- Covers an arm controller and its cables on a robot's open deck. It goes on last and comes off first in service.
- Datum: a point on the deck's top, x right, y forward, mm.
- Controller: 96 × 58 × 26 high, centred at (0, 10), on a flange 118 wide. Cables loop up to 39 above the deck.
- Cable hole in the deck: 26 across at (−30, −34).
- M4 threads in the deck: (−48, 48), (48, 48), (−86, −20).
- Slit rubber cable entries, 11 high, with a groove 2.9 wide: one 41 wide in the rear wall at x 6, one 23 wide in the left wall at y 6.
- Room: the arm's foot begins at y 54, an arm rest at x 88, and the arm sweeps 74 above the deck.
- 60 a year, indoors.

Whoever opens this cover should not have to unplug anything. So both cable entries sit in notches that are open at the bottom, and the housing lifts straight off over its cables.

It is printed in PA12 with 2.5 mm walls, which slip into the entries' 2.9 mm grooves. The body is 160 × 104 mm, 2 mm short of the arm's foot. At 52 mm high it leaves 10.5 mm above the tallest cable loop and stays well under the arm. The upright walls end at 38 mm, and sloping facets run from there to a smaller top.

The two front screws lie inside the outline. Each stands in a niche, open to the front and above, on a 3 mm foot, so a driver reaches it from over the deck. The third lies outside the left wall, on a lug 3 mm thick. Three screws are plenty for a cover that carries nothing.

CAD program (FreeCAD, mm):

```python
"""Deck housing. The faceted white cover of the arm's controller. It goes on last, screwed down in two niches and a lug."""

import math

import FreeCAD as App
import Part
from FreeCAD import Vector

HOOD_SIZE = (160, 104)
HOOD_R = 26
HOOD_WALL_H = 38
HOOD_H = 52
HOOD_FACET, HOOD_T = 18, 2.5
HOOD_NICHES, HOOD_LUG, HOOD_FOOT_T = [(-48, 48), (48, 48)], (-86, -20), 3  # where it is screwed down, from its middle
ENTRY_X, ENTRY_Y, ENTRY_H, ENTRY_PITCH = 6, 6, 11, 9  # cable entries in its rear and its left wall
REAR_ENTRY, SIDE_ENTRY = (3, 4, 5.5, 5), (5.5, 5.5)  # their holes
CLEAR = {2: 2.4, 2.5: 2.9, 3: 3.4, 4: 4.5, 5: 5.5, 6: 6.6}


def rounded_rectangle(width, depth, r, middle):
    """Wire of a rectangle with round corners, flat around its middle."""
    arcs = []
    for k, (sx, sy) in enumerate([(1, 1), (-1, 1), (-1, -1), (1, -1)]):
        centre = middle + Vector(sx * (width / 2 - r), sy * (depth / 2 - r), 0)
        angles = [math.radians(90 * k + a) for a in (0, 45, 90)]
        arcs.append([centre + Vector(r * math.cos(a), r * math.sin(a), 0) for a in angles])
    edges = []
    for arc, following in zip(arcs, arcs[1:] + arcs[:1]):
        edges.append(Part.Arc(*arc).toShape())
        edges.append(Part.LineSegment(arc[2], following[0]).toShape())
    return Part.Wire(edges)


def entry_width(holes):
    return ENTRY_PITCH * len(holes) + 5


(w, d), f = HOOD_SIZE, HOOD_FACET


def hood(t):
    """The faceted body, t inside the outer skin."""
    walls = [rounded_rectangle(w - 2 * t, d - 2 * t, HOOD_R - t, Vector(0, 0, z)) for z in (0, HOOD_WALL_H - t / 2)]
    top = rounded_rectangle(w - 2 * f - t, d - 2 * f - t, HOOD_R + 4, Vector(0, f / 2, HOOD_H - t))
    return Part.makeLoft([*walls, top], True, True)


skin = hood(0)
skin = skin.makeFillet(3, [e for e in skin.Edges if abs(e.CenterOfMass.z - HOOD_WALL_H) < 0.1])

# The cavity leaves a solid block around each niche
blocks = [Part.makeBox(15, 15, HOOD_H, Vector(x - 7.5, y - 7.5, 0)) for x, y in HOOD_NICHES]
cavity = hood(HOOD_T)
for block in blocks:
    cavity = cavity.cut(block)
housing = skin.cut(cavity)

# Niches, open to the front and the top
for x, y in HOOD_NICHES:
    left, right = Vector(x - 5, y, HOOD_FOOT_T), Vector(x + 5, y, HOOD_FOOT_T)
    end = Part.Arc(left, Vector(x, y - 5, HOOD_FOOT_T), right).toShape()
    sides = Part.makePolygon([right, right + Vector(0, 10, 0), left + Vector(0, 10, 0), left])
    niche = Part.Face(Part.Wire([end, *sides.Edges])).extrude(Vector(0, 0, HOOD_H))
    housing = housing.cut(niche)

lug = Part.Face(rounded_rectangle(15, 14, 2, Vector(*HOOD_LUG, 0))).extrude(Vector(0, 0, HOOD_FOOT_T))
housing = housing.fuse(lug).removeSplitter()

for x, y in [*HOOD_NICHES, HOOD_LUG]:
    housing = housing.cut(Part.makeCylinder(CLEAR[4] / 2, HOOD_FOOT_T, Vector(x, y, 0)))

rear, side = entry_width(REAR_ENTRY), entry_width(SIDE_ENTRY)
housing = housing.cut(Part.makeBox(rear, 18, ENTRY_H, Vector(ENTRY_X - rear / 2, -d / 2 - 9, 0)))
housing = housing.cut(Part.makeBox(18, side, ENTRY_H, Vector(-w / 2 - 9, ENTRY_Y - side / 2, 0)))

result = housing
Part.show(result)
```
